Water sprayed inside a parts washer's cabinet must not run out over the door sill, and this part is the barrier along the sill's inner edge. Take x and y from the cabinet's vertical axis, with the front at negative y, and heights from the sill's top face. The sill is 3 mm thick. Its inner edge runs at y = -410 between x = ±183, then at 45° to x = ±410, y = -183, then straight back to y = -75. The side walls' inner faces are at x = ±467, and the gap to them at y = -75 must be closed too.

The shut door's underside is 42 mm up and reaches 20 mm inward past the sill's edge, so that it drips inside. A skirt on the door hangs 17.5 mm outside the edge, down to 6 mm above the sill. Slots in the sill, outside its inner edge, drain what passes the barrier onto a pan that slopes down to the rear. At y = -410 the pan's top is 32 mm below the sill's top face. The solution is inhibited alkaline detergent at 60 to 80 °C. We need 150 a year.

The barrier has to follow a five-sided edge without leaks, stay clear of the door and overlap its skirt. I make it from one strip of 3 mm S235, laser-cut and bent six times, so no corner needs a seam. It is left bare, since the detergent is inhibited.

The strip is 65 mm high. It stands 37 mm above the sill, which leaves 5 mm under the door and overlaps the skirt by 31 mm, so spray has to turn up and over to get out. The lowest 25 mm hang below the sill's underside. There they stiffen the sill's free edge, and water running down the inner face drips off well below the joint. The lower edge clears the drain pan by 4 mm at the front, so water from the sill's slots can run back beneath it.

At each end the strip turns outward through 90° and runs 57 mm to the side wall, which closes the gap behind the sill. The 3 mm thickness lies on the inner side of the edge, well within the 20 mm by which the door's underside reaches past it.

The model, in CadQuery:

```python
"""Upstand. Its lower edge lies on z = 0, which is 28 mm below the sill's top face."""

import cadquery as cq

HALF = 470  # half the cabinet's width, and its axis to the front
FACET = 208  # half the front facet
WALL = 3
BEND_R = 3
INNER = HALF - WALL
SILL_W, SILL_END = 60, -75  # from the cabinet's front to the sill's inner edge, and the y where the sill ends
UPSTAND_Z = (446, 511)  # lower and upper edge, from the floor
Z = cq.Vector(0, 0, 1)


def prism(corners, height, radii=()):
    """Extrudes an outline; radii pairs some of its corners with their fillets."""
    body = cq.Workplane("XY").polyline(corners).close().extrude(height)
    for (x, y), radius in radii:
        body = body.edges(cq.selectors.NearestToPointSelector((x, y, height / 2))).fillet(radius)
    return body


def inset(path, by):
    """The path moved to its left."""
    ways = [(cq.Vector(b) - cq.Vector(a)).normalized() for a, b in zip(path, path[1:])]
    lefts = [Z.cross(way) for way in ways]
    moved = [
        cq.Vector(p) + (a + b) * (by / (1 + a.dot(b)))
        for p, a, b in zip(path, lefts[:1] + lefts, lefts + lefts[-1:])
    ]
    return [(p.x, p.y) for p in moved]


def folded(path, thickness, width, radius=BEND_R):
    """Sheet bent along a path, with the metal to its left."""
    other, radii = inset(path, thickness), []
    for a, b, c, facing in zip(path, path[1:], path[2:], other[1:]):
        turns_left = (cq.Vector(b) - cq.Vector(a)).cross(cq.Vector(c) - cq.Vector(b)).z > 0
        radii += [(b, radius + thickness * turns_left), (facing, radius + thickness * (not turns_left))]
    return prism([*path, *other[::-1]], width, radii)


def bay(end):
    """The plan of the faceted front, from the left side round to the right."""
    return [(-HALF, end), (-HALF, -FACET), (-FACET, -HALF), (FACET, -HALF), (HALF, -FACET), (HALF, end)]


def splash_strip(by, end, reach):
    """A plan that follows the front, and turns out to the side at each end."""
    return [(-reach, end), *inset(bay(end), by), (reach, end)]


upstand = folded(splash_strip(SILL_W, SILL_END, INNER), WALL, UPSTAND_Z[1] - UPSTAND_Z[0])

result = upstand
```
